- Four of these hold the largest chainring of a bicycle crank to the spokes behind it, for life: 1,200,000 a year.
- They join two hardened steel sheets, each 2.28 mm thick, through 5.3 mm holes at radius 55.5 mm from the spindle.
- In front, the ring's lug is 11.6 mm wide, and the fastener is in plain view. Away from the spindle, the ring's face starts to bend forward 4.1 mm from the hole's centre.
- Behind, a chain on the smallest ring passes 3.2 mm from the back of the sheets, and leans up to 3° closer in some gears.
- Load: 255 N m and 3,000 N of chain pull shared by four, or 1,900 N each in shear at worst, repeated.
- No play may develop. Rain and road dirt.

Nobody will undo this joint, so a solid rivet is the cheapest fastener that also leaves no play: as it is set, the shank swells to fill both holes. It is cold-headed from C10C wire, which is soft enough to upset, and plated with black zinc.

At 5.3 mm the shank has 22 mm² and sees 1,900 / 22 = 86 MPa in shear. The grip is the two sheets, 4.56 mm.

The head is 8.2 mm across and 2 mm high, inside the lug's width and ending where the ring's bend begins, with a rounded edge and a recess 1.2 mm deep. The tail is 7.8 mm across but only 1.1 mm high. That leaves 2.1 mm to a straight chain behind it, where a tail as high as the head would leave 1.2 mm before the chain leans.

The part in CadQuery (millimetres):

```python
"""Outer rivet as set: the tail is formed, and the shank has swelled to fill its holes.

The origin is on the rivet's own axis, under the head; +z points to the front.
"""

import cadquery as cq

SHEET = 2.28
OUTER_HEAD_D = 8.2
HEAD_H, HEAD_RECESS_D, HEAD_RECESS, RIVET_ROUND = 2, 4, 1.2, 0.9
OUTER_RIVET_D, OUTER_TAIL_D, OUTER_TAIL_H = 5.3, 7.8, 1.1  # set low, to clear the chain on the inner ring
GRIP = 2 * SHEET
d = OUTER_RIVET_D
head_d = OUTER_HEAD_D
tail_d = OUTER_TAIL_D
tail_h = OUTER_TAIL_H

tail = [(0, -GRIP - tail_h), (tail_d / 2, -GRIP - tail_h), (tail_d / 2, -GRIP), (d / 2, -GRIP)]
head = [(d / 2, 0), (head_d / 2, 0), (head_d / 2, HEAD_H)]
recess = [(HEAD_RECESS_D / 2, HEAD_H), (HEAD_RECESS_D / 4, HEAD_H - HEAD_RECESS), (0, HEAD_H - HEAD_RECESS)]

rivet = (
    cq.Workplane("XZ")
    .polyline(tail + head + recess)
    .close()
    .revolve(360, (0, 0, 0), (0, 1, 0))
)
rivet = rivet.faces("<Z").edges("%CIRCLE").fillet(RIVET_ROUND)
rivet = rivet.faces(">Z").edges(cq.selectors.RadiusNthSelector(-1)).fillet(RIVET_ROUND)

result = rivet
```
